A plug with a rubber cone closes each fuse chamber of a switchgear unit. Two screws press it in, and the same two must draw it out again, staying with the plug.

- Plug ear: plastic, 6 mm thick, with a 6.6 mm hole. From behind, a recess 10 mm wide and 2.5 mm deep surrounds the hole and runs out through the ear's outer end, so that a washer can be pushed in sideways.
- Behind the ear: a fixed steel plate, 4 mm thick, threaded M6, with 12 mm free behind the hole.
- A retaining washer for a 4 mm groove, 0.7 mm thick and 9 mm across, may sit in the recess.
- Draws the plug out by 10 mm.
- 250 N per screw, either way.
- Turned with an ordinary 10 mm spanner.
- Indoors; 3,600 a year.

A standard M6 screw would press the plug in, but it would leave it stuck when undone. This one has a groove, 4 mm across and 0.8 mm wide, just under the ear's recess floor. The retaining washer snaps in there. Unscrewing then pushes the washer against the ear and jacks the plug out.

The shank is 16 mm long. Its first 6 mm lie in the ear, and the other 10 mm are thread that works in the plate, so the plug travels 10 mm before the screw comes free.

Pressing in loads the groove's core in tension: 250 N on 12.6 mm² is 20 MPa. This neck is also the weak spot if someone overtightens.

The head is a hexagon, 10 mm across flats and 8 mm high. I turn the screw from 10 mm hexagon bar, so the head needs no milling. Free-cutting steel suits the grooving and threading, and zinc plating protects it.

The part in CadQuery (millimetres):

```python
"""Fuse plug screw."""

import math
import cadquery as cq

EAR_T = 6
EAR_RECESS = (10, 2.5)
JACK_D, JACK_L, JACK_GROOVE = 6, 16, (4, 0.8)  # the plug's two captive screws jack it 10 mm out of its cone; DIN 6799 groove

JACK_CLIP = EAR_RECESS[1] - EAR_T - 0.1
HEX = {3: (5.5, 2.4), 4: (7, 3.2), 6: (10, 5.2), 8: (13, 6.8), 10: (16, 8.4), 12: (18, 10.8)}  # across flats, nut's height

groove, wide = JACK_GROOVE
head = cq.Workplane("XY").polygon(6, HEX[JACK_D][0] / math.cos(math.radians(30))).extrude(8)
shank = cq.Workplane("XY").circle(JACK_D / 2).extrude(-JACK_L).faces("<Z").edges().chamfer(0.6)
clip_groove = (
    cq.Workplane("XY", origin=(0, 0, JACK_CLIP))
    .circle(JACK_D)
    .circle(groove / 2)
    .extrude(-wide)
)
screw = head.union(shank.cut(clip_groove))

result = screw
```
